Loose wires between the breakers and the rear outlets of a power unit would chafe, so this part holds them under the top skin. Its datum is the midpoint between two M3 places in the skin, 63 mm apart across the unit. Three bundles run front to back at x -112, -22 and 58 (10, 9 and 6 mm thick), and an 8 mm bundle runs across and needs holding at x -70 and 10; all are to be tied 28 mm behind the datum and about 30 mm below the skin. The 6 mm bundle is the front panel's earth wire, and rises to a stud in the skin 119 mm behind the datum; the others go down to outlets 62 mm below the skin. An earth bar starts 70 mm behind the datum. The only load is the wires' own weight and spring.

The wires need a shelf at a set height, and a Z fold gives one from a single strip: a foot against the skin, a web down, and a shelf toward the rear. It is 2 mm 5052-H32, laser cut, folded, tumbled to take the burrs off, and conversion coated.

The bracket is 30 mm high and 204 mm long, from x -130 to 74, so it covers all five tie places. The 32 mm shelf ends 42 mm behind the datum, which leaves 28 mm to the earth bar. The wires cross that rear edge 14 mm behind their ties. Tumbling takes off the burrs, but a bare 2 mm edge can still wear through insulation, so I cover it with adhesive-lined grommet edging for 2 mm sheet, 204 mm long. The edging goes on after the coating and before any wire is tied. It adds 1 mm, so 27 mm is left to the earth bar.

Each tie loops through a pair of 3 x 6 mm slots, 12 mm apart. Three pairs lie across the shelf for the bundles that run to the rear, and two pairs are turned 90 degrees for the one that runs sideways.

Two 4.2 mm holes in the foot take M3 clinch nuts. Two screws are enough for a load this light, though the long end overhangs by about 98 mm.

The part in build123d (millimetres):

```python
"""Tie bracket."""

from build123d import *

CLINCH = {3: 4.2, 4: 5.4}
T, BEND_R = 2, 2
FLANGE = 20
INSET = 12
BRACKET_PITCH = 63
TIE_SLOT = (3, 6)
TIE_PITCH = 12
BRACKET_X, BRACKET_W, BRACKET_H, SHELF, SHELF_TIE_Y = -28, 204, 30, 32, 28
SHELF_EDGE = INSET - T + SHELF  # wires cross it, over grommet edging as long as the bracket
BRACKET_TIES, NEUTRAL_TIES = {"240 V": -112, "120 V": -22, "bond": 58}, [-70, 10]  # across the shelf, and along it


def pair(pitch, middle=0):
    return [middle - pitch / 2, middle + pitch / 2]


def holes(plane, places, d, depth):
    """Round holes in the part being built, from a plane along its normal."""
    with BuildSketch(plane) as circles:
        with Locations(places):
            Circle(d / 2)
    extrude(circles.sketch, depth, mode=Mode.SUBTRACT)


def folded_section(corners, t, r):
    """The section of a strip whose middle runs through the corners."""
    with BuildSketch() as section:
        with BuildLine():
            FilletPolyline(corners, radius=r + t / 2)
        trace(line_width=t)
    return section.sketch


web, foot, shelf = INSET - T / 2, -T / 2, T / 2 - BRACKET_H
with BuildPart() as bracket:
    with BuildSketch(Plane.YZ.offset(BRACKET_X)):
        add(folded_section([(INSET - FLANGE, foot), (web, foot), (web, shelf), (SHELF_EDGE, shelf)], T, BEND_R))
    extrude(amount=BRACKET_W / 2, both=True)
    holes(Plane.XY, [(x, 0) for x in pair(BRACKET_PITCH)], CLINCH[3], -T)
    with Locations([(x, SHELF_TIE_Y, shelf) for tie in BRACKET_TIES.values() for x in pair(TIE_PITCH, tie)]):
        Box(*TIE_SLOT, T, mode=Mode.SUBTRACT)
    with Locations([(x, y, shelf) for x in NEUTRAL_TIES for y in pair(TIE_PITCH, SHELF_TIE_Y)]):
        Box(*TIE_SLOT, T, rotation=(0, 0, 90), mode=Mode.SUBTRACT)

result = bracket.part
```
